A chain on a driverless vehicle's roller bed is tightened by an M6 jack screw that pushes down on a slide, and this lug holds the screw against the outer face of a vertical steel rail. From the slide's top in its normal setting, the slide moves 6 mm up and 14 mm down along the rail, and a cover's lower edge hangs 20.5 mm above; the slide stands 15 mm out from the rail and is 20 mm wide, and the screw's axis is 8 mm from the rail. Should the drive jam, the chain pushes the screw up with 3 kN; the place is open to rain, and the yearly need is 40.

It is a small cantilever: 3 kN at 8 mm from the rail gives 24 N m where it joins. A block 16 mm wide and 10 mm high sees 6 × 24,000 / (16 × 10²) = 90 MPa, well inside S235. The same 10 mm gives the M6 screw 1.7 diameters of thread.

I cut it by laser from 10 mm plate, lying flat, so the plate's thickness becomes the lug's height and the tapped hole runs through it. It is welded to the rail.

It projects 15 mm, as far as the slide, which leaves 4 mm of steel outside the thread. Set 9 mm above the slide's top in its normal setting, it clears the slide by 3 mm at the top of its travel, and its upper face stays 1.5 mm below the cover.

Those gaps are too small for ordinary fillet welds above and below, since cover and slide both lie against the rail. Fillets of 3 mm throat on the two sides alone would see 6 × 24,000 / (2 × 3 × 10²) = 240 MPa, too much for S235. So the lug's upper and lower edges at the rail have 3 mm bevels at 45 degrees, ground after cutting and filled flush with weld, besides the fillets on the sides. The filled bevels alone then see 12 × 24,000 × 5 / (16 × (10³ − 4³)) = 96 MPa. The hole is tapped after welding, as the weld comes within 2 mm of it.

The model, in CadQuery:

```python
"""Tensioner lug. The rail's outer face is x = 0; z = 0 is the lug's underside, 9 mm above the slide's top in its normal setting."""

import cadquery as cq

TENSIONER_SLIDE = (20, 15)
TENSIONER_LUG = (16, 10)
TENSIONER_JACK = (8, 35)

result = (
    cq.Workplane("XY")
    .moveTo(-TENSIONER_SLIDE[1] / 2, 0)
    .rect(TENSIONER_SLIDE[1], TENSIONER_LUG[0])
    .moveTo(-TENSIONER_JACK[0], 0)
    .circle(6 / 2)
    .extrude(TENSIONER_LUG[1])
    .faces(">X")
    .edges("|Y")
    .chamfer(3)  # bevels at the rail, filled flush with weld
)
```
